- Job: front guide for the sliding rod of an electric cylinder, and the face that ends its outward stroke.
- Rod: polished stainless steel, 57.13 mm, up to 400 mm/s, 152 mm stroke. It must not be scored, as it runs on through the seals.
- Seat: 70 mm bore in an aluminium head, entered from the rear. Datum is the shoulder at its front end, whose bore is 58.5 mm. A snap ring's groove starts 25.2 mm behind the shoulder.
- Loads: light side load, since the machine guides the load. A soft ring, 63.5 mm outside, meets the rear face; in a stall it presses with 13.4 kN.
- Next to a motor that may reach 100 °C. Greased at assembly only.
- 300 a year.

A bronze bush could score polished stainless steel once its grease is gone. Fabric laminate with PTFE in its resin runs on with little grease and stands the motor's heat, so I turn the bush from a tube of it.

It is 25 mm long, which leaves 0.2 mm before the snap ring. The outside is 70.1 mm for a press fit, with a 1 mm chamfer on the end that enters first. Pressing closes the bore by about 0.1 mm, so I turn it to 57.35 mm; the rod then has about 0.12 mm of play.

Two grooves, 3 mm wide and 0.8 mm deep, hold the grease from assembly. They leave a wall of 5.5 mm. In a stall the soft ring bears on the rear face between 58.4 and 63.5 mm: 13,400 / 490 mm² = 27 MPa in compression.

CAD program (build123d, mm):

```python
"""Rod bush. Of self-lubricating fabric laminate, which does not score the stainless rod."""

import math
from build123d import *

BREAK, LEAD_IN, BORE_LEAD_IN = 0.3, 0.5, 1
PRESS = 0.1
BUSH_D, BUSH_L, BUSH_BORE = 70, 25, 57.35  # the bore closes by 0.1 when the bush is pressed in
BUSH_GROOVES, BUSH_GROOVE_W, BUSH_GROOVE_D = (7, 15), 3, 59  # packed with grease
ROD_D = 57.13


def chamfered(profile, inside=False):
    """(x, diameter) along a turned profile, front to rear; a third number chamfers that corner."""
    out = 2 if inside else -2
    padded = [(profile[0][0], profile[0][1] + out), *profile, (profile[-1][0], profile[-1][1] + out)]
    points = []
    for before, (x, d, *chamfer), after in zip(padded, padded[1:], padded[2:]):
        for near in (before, after) if chamfer else ():
            along = chamfer[0] / math.hypot(near[0] - x, (near[1] - d) / 2)
            points.append((x + (near[0] - x) * along, d + (near[1] - d) * along))
        if not chamfer:
            points.append((x, d))
    return points


def half_section(outside=None, inside=None):
    """What lies between two turned profiles, or between one of them and the axis."""
    upper = chamfered(outside) if outside else chamfered(inside, True)
    lower = chamfered(inside, True) if outside and inside else [(upper[0][0], 0), (upper[-1][0], 0)]
    with BuildSketch(Plane.XY, mode=Mode.PRIVATE) as section:
        Polygon(*[(x, d / 2) for x, d in lower + upper[::-1]], align=None)
    return section.sketch


def band(start, length, d, chamfer=0):
    """A plain length of a turned profile."""
    return [(start, d, chamfer), (start + length, d, chamfer)] if chamfer else [(start, d), (start + length, d)]


def groove(start, width, root, crest):
    """The section of a turned groove or thread relief."""
    return half_section(band(start, width, max(root, crest)), band(start, width, min(root, crest)))


BUSH_OUTSIDE = [(0, BUSH_D + PRESS, BORE_LEAD_IN), (BUSH_L, BUSH_D + PRESS, BREAK)]
BUSH_INSIDE = band(0, BUSH_L, BUSH_BORE, LEAD_IN)

with BuildPart() as bush:
    revolve(half_section(BUSH_OUTSIDE, BUSH_INSIDE), Axis.X)
    for start in BUSH_GROOVES:
        revolve(groove(start, BUSH_GROOVE_W, BUSH_GROOVE_D, ROD_D), Axis.X, mode=Mode.SUBTRACT)

result = bush.part
```
